- Job: hold a rear motor, pulling 20 N up, out from the body of a filming quadcopter.
- All positions from the frame's centre, X forward, Y left.
- Motor axis (-100, 123.3): four M3 on a 19 mm circle, 7 mm clearance for the shaft's clip.
- Root clamped between plates 6 mm apart, whose edge lies 119.5 mm from the motor along the arm.
- Clamp screws, M3: (-4.2, 35.7), (9, 13) and (29.75, 15.25). The third carries the flight electronics; an arm must be replaceable by drawing it toward +Y with that screw in place.
- Other arm roots begin at X 45 and at Y 0.
- The plates also take smaller flight electronics, whose M3 screw at (35, 10) must pass clear of the root.
- A soft foot plugs into the tip, 10 to 18 mm beyond the motor axis, and wraps round it.
- 10,000 a year, used face up on the left and face down on the right.

The long reach decides this part. At the plate edge the moment is 20 x 119.5 = 2,390 N mm, so the arm grows from 11 mm wide near the motor to 14 mm there. In 6 mm phenolic laminate that gives 28 MPa. If the plates gave no support before the outer screw, the section through its hole would see 34 MPa. I allow 50 MPa.

Deflection is the weak point: about 7 mm at full pull with a modulus of 7 GPa. It must be tested in flight before release.

The arm is routed, with every hole straight through, so either face can be up. Its root bends forward from the outer screw to the other two and stops 0.05 mm short of each boundary with its neighbours, so the roots steady each other. A fork 3.3 mm wide straddles the electronics screw and opens toward the centreline, which lets the arm leave sideways.

The part in build123d (millimetres):

```python
"""Rear arm, left side. The solid's origin is on the motor axis at the lower face, with X along the arm toward its tip.
ARM_TIP and PEG_HOLE are given from there; the root and its screws are given from the frame's centre and turned by on_arm."""

import math
from build123d import *

ARM_T = 6
M3_CLEAR = 3.2
ROUTED_R = 1.2  # corners left by the 2 mm burr
REAR_MOTOR, REAR_ANGLE = (-100, 123.3), 138
REAR_EAR = (-4.2, 35.7)
MID_POST = (9, 13)
STACK_X = 45
STACK = 30.5
FRONT_STUD, REAR_STUD = (STACK_X + STACK / 2, STACK / 2), (STACK_X - STACK / 2, STACK / 2)
MOTOR_CIRCLE, SHAFT_HOLE = 19, 7  # motor seat: four M3 on a 19 mm circle
ARM_TIP = [(19.8, 3.4), (11.6, 10.1), (5.3, 10.2, 2), (-0.6, 7.7, 2.5), (-5, 10, 2), (-11, 9.7), (-21.5, 5.5, 40)]
PEG_HOLE = [(17.4, 1.3), (14.7, 2.6), (10.7, 0)]
BUTT = 0.05  # the roots butt on each other round a central opening
FORK_W = 3.3  # each root forks round its stack screw, so an arm pulls out sideways once its other two screws are out
FRONT_FORK, REAR_FORK = ([(x - FORK_W / 2, aft), (x - FORK_W / 2, y + FORK_W / 2, M3_CLEAR / 2), (x + FORK_W / 2, y + FORK_W / 2, M3_CLEAR / 2), (x + FORK_W / 2, fore)]
                         for (x, y), aft, fore in ((FRONT_STUD, 9, 5), (REAR_STUD, 5, 9)))
REAR_ROOT = [(-15.8, 37.7), (-2.8, 22.2), (2.5, 15.5), (4.5, 8.5), (12, BUTT), (24, BUTT), *REAR_FORK, (35, 13.5), (STACK_X - BUTT, 13.5),
             (STACK_X - BUTT, 21), (24.5, 22.5, 3), (-3.7, 45.7, 20)]


def both_sides(half):
    """Closes a half outline about the X axis."""
    return [*half, *[(x, -y, *r) for x, y, *r in reversed(half) if y]]


def polar(start, length, angle):
    return start[0] + length * math.cos(math.radians(angle)), start[1] + length * math.sin(math.radians(angle))


def outline(points, plane=Plane.XY, r=0):
    """A closed sketch. Its corners are rounded to r, or to a point's third number."""
    with BuildSketch(plane) as sketch:
        Polygon(*[p[:2] for p in points], align=None)
        for x, y, *own in points:
            if radius := own[0] if own else r:
                fillet(sketch.vertices().sort_by_distance((x, y, 0))[0], radius)
    return sketch.sketch


def on_arm(points, motor, angle):
    """Points of the frame, seen from a motor axis with X along the arm."""
    turned = [Vector(x - motor[0], y - motor[1]).rotate(Axis.Z, -angle) for x, y, *_ in points]
    return [(q.X, q.Y, *p[2:]) for q, p in zip(turned, points)]


MOTOR_HOLES = [polar((0, 0), MOTOR_CIRCLE / 2, 45 + 90 * k) for k in range(4)]
root = REAR_ROOT
screws = [REAR_EAR, MID_POST]
windows = []
motor = REAR_MOTOR
angle = REAR_ANGLE

with BuildPart() as part:
    edge = [*ARM_TIP, *on_arm(root, motor, angle), *both_sides(ARM_TIP)[len(ARM_TIP):]]
    extrude(outline(edge, r=ROUTED_R), ARM_T)
    for window in [both_sides(PEG_HOLE), *[on_arm(w, motor, angle) for w in windows]]:
        extrude(outline(window, r=ROUTED_R), ARM_T, mode=Mode.SUBTRACT)
    Hole(SHAFT_HOLE / 2)
    with Locations(*MOTOR_HOLES, *on_arm(screws, motor, angle)):
        Hole(M3_CLEAR / 2)

result = part.part
```
